Customers connect their hoses to our chiller with a nut that pulls a loose hose barb onto a port. Design that nut. It is tightened by spanner to 5 N m, often undone, splashed with water-glycol and wiped with 70% ethanol.

Take the port's free end as zero. Its M16 x 1 male thread, in 304 stainless steel, runs back 10 mm from there, and its hexagon, 19 mm across flats, begins 12 mm back. The barb seats in a cone in the port. Its collar is 14.8 mm across and ends in a flat shoulder 3.5 mm in front of the port's end. The nut pushes on that shoulder. Beyond it the barb is 12 mm thick, with crests of 13.5 mm, and the nut has to slip on over them from the hose end.

A second port with its own nut sits 36 mm to the side. Each chiller has two, so 4,000 a year.

Hexagon bar of 19 mm across flats gives the spanner faces for nothing, in the same size as the port's hexagon. I turn the nut from it in brass and have it nickel-plated, which bears the splashes and the ethanol. The port's thread is 304 stainless steel, and a nut of the same steel would be liable to gall and seize on it when so often undone. Brass runs on stainless steel without seizing.

The hole in the end is 13.7 mm: it passes the 13.5 mm crests and still catches the 14.8 mm collar. With a usual friction factor of 0.2, 5 N m pulls with 5 / (0.2 x 0.016) = 1,560 N. On the ring between 13.7 and 14.8 mm, 25 mm², that is 63 MPa, which the brass carries: it yields at about 200 MPa. The end wall is 2.5 mm thick.

The M16 x 1 thread is 9.5 mm long, followed by 2 mm of plain 15 mm bore round the collar. The nut is 14 mm long in all. When tight it stops 4 mm short of the port's hexagon, so the cone always seats first. At the flats 1.5 mm of wall remains outside the thread. Both ends are chamfered.

CAD program (FreeCAD, mm):

```python
"""Union nut, in nickel-plated brass. z points toward the hose; the port's free end is at z = 17."""

import math

import FreeCAD as App
import Part
from FreeCAD import Vector

PORT_AF = 19
NUT_FROM, NUT_SEAT, NUT_TO, NUT_HOLE = 9, 20.5, 23, 13.7
NUT_CHAMFERS = [(PORT_AF, NUT_FROM), (22, NUT_FROM + 0.9), (22, NUT_TO - 0.9), (PORT_AF, NUT_TO)]
outline = [(16, NUT_FROM), *NUT_CHAMFERS, (NUT_HOLE, NUT_TO), (NUT_HOLE, NUT_SEAT), (15, NUT_SEAT), (15, NUT_SEAT - 2), (16, NUT_SEAT - 2)]
flats = PORT_AF

# The profile stands on the middle of a flat, which keeps the seam off the chamfers
points = [Vector(0, d / 2, z) for d, z in outline]
profile = Part.Face(Part.makePolygon(points + points[:1]))
piece = profile.revolve(Vector(0, 0, 0), Vector(0, 0, 1), 360)

corner = flats / 2 / math.cos(math.radians(30))
corners = [
    Vector(corner * math.cos(math.radians(60 * i)), corner * math.sin(math.radians(60 * i)), -100)
    for i in range(6)
]
hexagon = Part.Face(Part.makePolygon(corners + corners[:1]))
piece = piece.common(hexagon.extrude(Vector(0, 0, 200)))

result = piece
Part.show(result)
```
